Two identical trays form the upper floors of the electronics stack in a spraying drone, so 120 are needed a year. Both bolt to four M3 posts or rubber mounts, 40 mm from the centre at 90° steps; the lower carries a 68 x 44 mm flight controller of 70 g, taped on with its long side in line with two of the posts, and the upper a 50 mm satellite receiver of 32 g. A live 49 V board lies 28 mm below the lower one, a compass is near, landings reach 3 g, and leads have to pass up beside the trays.

Here the load hardly matters: 70 g at 3 g is 2 N. What matters is that a tray coming loose over a live 49 V board must not short it, and that nothing disturbs the compass. Phenolic laminate neither conducts nor is magnetic, and at 2 mm it is stiff enough over posts 57 mm apart. A flat plate is simply routed and drilled from sheet; a laser would char the edges, and char conducts.

The outline is a square of 70.6 mm with its corners on the posts. Each corner is rounded to 7 mm about its 3.4 mm screw hole, which leaves 5.3 mm of material round it. Between the posts the edge draws in to 35 mm from the centre, and leads can rise there.

The 50 mm receiver fits inside the outline. The flight controller's corners overhang it by about 3 mm, which the tape does not mind. There is a 24 mm hole in the middle.

The part in CadQuery (millimetres):

```python
"""Avionics tray."""

from math import sqrt
import cadquery as cq

STACK_POST_R = 40
AVIONICS_T = 2
CLEAR = {2.5: 2.9, 3: 3.4, 4: 4.5, 5: 5.5}

side = STACK_POST_R * sqrt(2) + 14

result = (
    cq.Workplane("XY")
    .rect(side, side)
    .extrude(AVIONICS_T)
    .edges("|Z")
    .fillet(7)
    .rotate((0, 0, 0), (0, 0, 1), 45)
    .faces(">Z")
    .workplane(origin=(0, 0, 0))
    .hole(2 * 12)
    .faces(">Z")
    .workplane(origin=(0, 0, 0))
    .polarArray(STACK_POST_R, 0, 360, 4)
    .hole(CLEAR[3])
)
```
